Where a robot's upper arm rolls, 4.5 mm stays open between two painted nylon links. A ring has to cover it against fingers without rubbing.

Datum: the end face of the upper arm, z 0, on the roll axis.

- The upper arm is 47 mm across at z 0 and turns ±165° at up to 120°/s.
- The other link's face lies at z 4.5, also 47 mm across. It has a rebate of 40.3 mm, 1.8 mm deep, and carries the ring.
- A metal nose, 35 mm across, turns through the middle.
- The ring carries no load beyond a touch.
- Its colour matches the links.
- 200 a year.

The ring carries nothing, so looks and running clearance decide it. Printed PA12 takes the same white paint as the links and needs no tool.

It is 47 mm across and 4 mm wide, from z 0.5 to 4.5. That leaves a running gap of 0.5 mm to the upper arm. A spigot of 40 mm, 1.5 mm long, centres it in the rebate, with 0.15 mm round it and 0.3 mm at the bottom for adhesive. Bonding avoids screws in a section this small.

The bore is 36 mm, so the nose turns with 0.5 mm all round. Both outer edges are broken by 0.3 mm, which makes the two seams look alike and hides a small step.

The model, in FreeCAD:

```python
"""Upper arm ring."""

import FreeCAD as App
import Part
from FreeCAD import Vector

GAP = 0.5
SEAM = 0.3
ARM_D = 47
RING_W = 4
NOSE_D = 35
RING_SPIGOT = (40, 1.5)


def seam_ring(d, width, inside):
    """inside: its outline from the link's face round to the running gap."""
    outline = [
        (d / 2 - SEAM, GAP),
        (d / 2, GAP + SEAM),
        (d / 2, GAP + width - SEAM),
        (d / 2 - SEAM, GAP + width),
        *inside,
    ]
    points = [Vector(x, 0, z) for x, z in outline]
    section = Part.Face(Part.makePolygon(points + points[:1]))
    return section.revolve(Vector(0, 0, 0), Vector(0, 0, 1), 360)


d = ARM_D

r, face, bore = RING_SPIGOT[0] / 2, GAP + RING_W, NOSE_D / 2 + GAP

result = seam_ring(d, RING_W, [(r, face), (r, face + RING_SPIGOT[1]), (bore, face + RING_SPIGOT[1]), (bore, GAP)])
Part.show(result)
```
